A servo's motor turns at up to 30,500 rpm. This gear makes the first reduction and passes the drive up to the next gear. Heights are from the face of the bush it rests on.

- Turns on a fixed, ground 2 mm pin.
- Driven at 8.87 mm centres by an 11-tooth pinion, module 0.3, shift +0.4, z = -0.65 to 1.25. Reduction 4.36:1.
- Drives, also at 8.87 mm, a 48-tooth wheel, module 0.3, shift -0.4, z = 1.25 to 2.25. Reduction 4.36:1 again.
- The floor around the bush is at z = -0.25. Another gear on the same pin begins at z = 2.6.
- A fixed post of 5.5 mm diameter stands 10.5 mm from the pin.
- Torque at stall 28 mN m; speed to 7,000 rpm; greased.
- 20,000 a year.

The ratios settle the teeth: a 48-tooth wheel below and an 11-tooth pinion above, both module 0.3. The wheel is 14.76 mm over its tips and passes the post with 0.37 mm to spare. At 0.8 mm thick it clears both the floor and the next wheel.

The pinion carries 28 / 1.65 = 17 N on a 1 mm face. Contact stress is 0.418 x √(18 x 206,000 / 0.46), about 1,190 MPa, so the teeth must be hard. Case-hardened 16MnCr5 also suits the bore, which runs on a hard pin.

The pinion rises straight from the wheel's face, where a hob has no room to run out. Metal injection moulding forms both in one piece, and the bore is reamed to 2.02 mm.

A shift of +0.4 on the pinion prevents undercut and keeps 0.38 mm of wall between tooth root and bore. The total height of 2.5 mm leaves 0.05 mm of play at each end.

The model, in build123d:

```python
"""First gear. A thin wheel with its pinion on top, in one piece."""

import math
from collections import namedtuple
from build123d import *

UP = (Align.CENTER, Align.CENTER, Align.MIN)
LEAD_IN = 0.3  # the default size in mouth(); this gear's bore takes GEAR_LEAD_IN instead
Gear = namedtuple("Gear", "module teeth shift addendum backlash")  # short addenda keep a land on the tips; the backlash is taken off the teeth of each gear
FINE_PINION, FINE_WHEEL = Gear(0.3, 11, 0.4, 0.9, 0.03), Gear(0.3, 48, -0.4, 1, 0.03)  # stages 1 and 2
PRESSURE_ANGLE = 20
ROOT_FILLET = 0.38  # radius at the root of every tooth, in modules, as on the ISO 53 rack
WHEEL_1_T = 0.8
PINION_1_L = 2.5
GEAR_BORE = 2.02
GEAR_LEAD_IN = 0.15


def polar(r, angle):
    return (r * math.cos(angle), r * math.sin(angle))


def tip_d(gear):
    return gear.module * (gear.teeth + 2 * gear.addendum + 2 * gear.shift)


def root_d(gear):
    return gear.module * (gear.teeth - 2.5 + 2 * gear.shift)


def teeth_outline(gear):
    """Involute teeth with rounded roots, the first on +x."""
    module, teeth, shift, _, backlash = gear
    pressure, pitch_r = math.radians(PRESSURE_ANGLE), module * teeth / 2
    base_r, tip_r, root_r = pitch_r * math.cos(pressure), tip_d(gear) / 2, root_d(gear) / 2
    base_half = (module * (math.pi / 2 + 2 * shift * math.tan(pressure)) - backlash) / (2 * pitch_r) + math.tan(pressure) - pressure

    def half(r):
        roll = math.acos(min(base_r / r, 1))
        return base_half - math.tan(roll) + roll

    fillet_r = ROOT_FILLET * module
    foot_r = math.sqrt(root_r * (root_r + 2 * fillet_r))  # where the fillet leaves the flank
    root_half = half(foot_r) + math.asin(fillet_r / (root_r + fillet_r))
    start_r, step = max(base_r, foot_r), 2 * math.pi / teeth
    radii = [start_r + (tip_r - start_r) * f for f in (0, 0.1, 0.3, 0.6, 1)]
    edges = []
    for k in range(teeth):
        for side in (-1, 1):
            flank = [Vector(polar(r, k * step + side * half(r))) for r in radii]
            edges.append(Edge.make_spline(flank))
            foot = Vector(polar(foot_r, k * step + side * half(foot_r)))
            if foot_r < start_r:
                edges.append(Edge.make_line(foot, flank[0]))
            edges.append(Edge.make_tangent_arc(foot, -foot, polar(root_r, k * step + side * root_half)))
        edges.append(Edge.make_three_point_arc(*(polar(tip_r, k * step + f * half(tip_r)) for f in (-1, 0, 1))))
        edges.append(Edge.make_three_point_arc(*(polar(root_r, k * step + a) for a in (root_half, step / 2, step - root_half))))
    face = Face(Wire(edges))
    return face if face.normal_at().Z > 0 else -face


def mouth(diameter, z, way, places=((0, 0),), size=LEAD_IN):
    """The lead-ins of holes that open at z and run on upward (way 1) or downward (-1)."""
    with BuildPart() as cones:
        with Locations(*[(x, y, min(z, z + way * size)) for x, y in places]):
            Cone(*(diameter / 2 + size, diameter / 2)[::way], size, align=UP)
    return cones.part


def gear_bore(z0, z1):
    """The bore that runs on a pin, with a lead-in at each end."""
    with BuildPart() as bore:
        with Locations((0, 0, z0)):
            Cylinder(GEAR_BORE / 2, z1 - z0, align=UP)
        add([mouth(GEAR_BORE, z0, 1, size=GEAR_LEAD_IN), mouth(GEAR_BORE, z1, -1, size=GEAR_LEAD_IN)])
    return bore.part


with BuildPart() as gear:
    extrude(teeth_outline(FINE_WHEEL), WHEEL_1_T)
    extrude(teeth_outline(FINE_PINION), PINION_1_L)
    add(gear_bore(0, PINION_1_L), mode=Mode.SUBTRACT)

result = gear.part
```
